A robot's electronics ride in a steel casing lined with tungsten plates. This part closes one end of the casing and anchors its lid. Heights are from the underside of the casing's base; widths from its middle.

- Base plate: top face at 3 mm. The part is joined to it permanently.
- Side plates: inner faces at ±92 mm, running past the lining's end. Also joined permanently.
- Lining: top at 109 mm.
- Lid strap: 60 mm wide, underside at 134 mm. Its two M5 screws stand at ±18 mm, on a line 5 mm outside the lining's end face.
- Load: lid and roof weigh 18 kg, and must stay on if the robot rolls over. Two ends share this.
- The lid is opened for service. Two ends are needed a year.

The end has to weld to a stainless casing and hold threads in its top edge, so it is laser-cut from 304 plate.

The screws' line settles the thickness. At 10 mm they enter the middle of the edge, with 2.5 mm of steel on each side of the M5 thread. A 3 mm sheet would have no room for an M5 thread in its edge.

The plate is 184 wide, to stand between the side plates, and rises from the base to the top of the lining at 109. From there only a tongue goes on to 134. It is 60 wide like the strap, which saves steel where nothing has to be closed. Its two inner corners have a radius of 5.

An upturned lid pulls with 18 × 9.81 = 177 N, or 44 N on each of the four screws. The 12 mm of thread is there for repeated opening, not for this load.

The model, in FreeCAD:

```python
"""Shield end."""

import math
import FreeCAD as App
import Part
from FreeCAD import Vector

PITCH = {2: 0.4, 2.5: 0.45, 3: 0.5, 4: 0.7, 5: 0.8, 6: 1, 8: 1.25, 10: 1.5, 12: 1.5, 16: 1.5, 20: 1.5, 25: 1.5}  # from M12 on, the glands' fine threads
SHIELD_ROOM = (300, 160, 82)
TUNGSTEN = 12
CASING_T = 3
CASING_END_T = 10
STRAP = (60, 4)
TUNNEL = (120, 13)
STRAP_BOLT_YS = (-18, 18)


def tap(part, seats, m, grip):
    """A thread for a screw that enters it by grip, with the tap's run-out and the drill's point below."""
    core, threaded = m - PITCH[m], grip + 1.5 * PITCH[m]
    depth = threaded + 2 * PITCH[m]
    down = Vector(0, 0, -1)
    for seat in seats:
        part = part.cut(Part.makeCylinder(m / 2, threaded, seat, down))
        part = part.cut(Part.makeCylinder(core / 2, depth, seat, down))
        part = part.cut(Part.makeCone(core / 2, 0, 0.3 * core, seat + down * depth, down))
    return part


LINER = (SHIELD_ROOM[0] + 2 * TUNGSTEN, SHIELD_ROOM[1] + 2 * TUNGSTEN)
TRAY_Z = CASING_T + TUNGSTEN
LINER_TOP = TRAY_Z + SHIELD_ROOM[2] + TUNGSTEN
ROOF_TOP = LINER_TOP + TUNNEL[1] + TUNGSTEN


def make_shield_end():
    """Its tongue carries the lid."""
    half, tongue = LINER[1] / 2, STRAP[0] / 2
    radius = 5
    bend = radius * (1 - math.sqrt(0.5))  # from the corner to the middle of its arc, along y and z

    def at(y, z):
        return Vector(-CASING_END_T / 2, y, z)

    body = Part.makePolygon([
        at(-tongue - radius, LINER_TOP), at(-half, LINER_TOP), at(-half, CASING_T),
        at(half, CASING_T), at(half, LINER_TOP), at(tongue + radius, LINER_TOP),
    ])
    right = Part.Arc(at(tongue + radius, LINER_TOP), at(tongue + bend, LINER_TOP + bend), at(tongue, LINER_TOP + radius)).toShape()
    lug = Part.makePolygon([
        at(tongue, LINER_TOP + radius), at(tongue, ROOF_TOP),
        at(-tongue, ROOF_TOP), at(-tongue, LINER_TOP + radius),
    ])
    left = Part.Arc(at(-tongue, LINER_TOP + radius), at(-tongue - bend, LINER_TOP + bend), at(-tongue - radius, LINER_TOP)).toShape()
    profile = Part.Wire(body.Edges + [right] + lug.Edges + [left])
    end = Part.Face(profile).extrude(Vector(CASING_END_T, 0, 0))
    return tap(end, [Vector(0, y, ROOF_TOP) for y in STRAP_BOLT_YS], 5, 12)


result = make_shield_end()
Part.show(result)
```
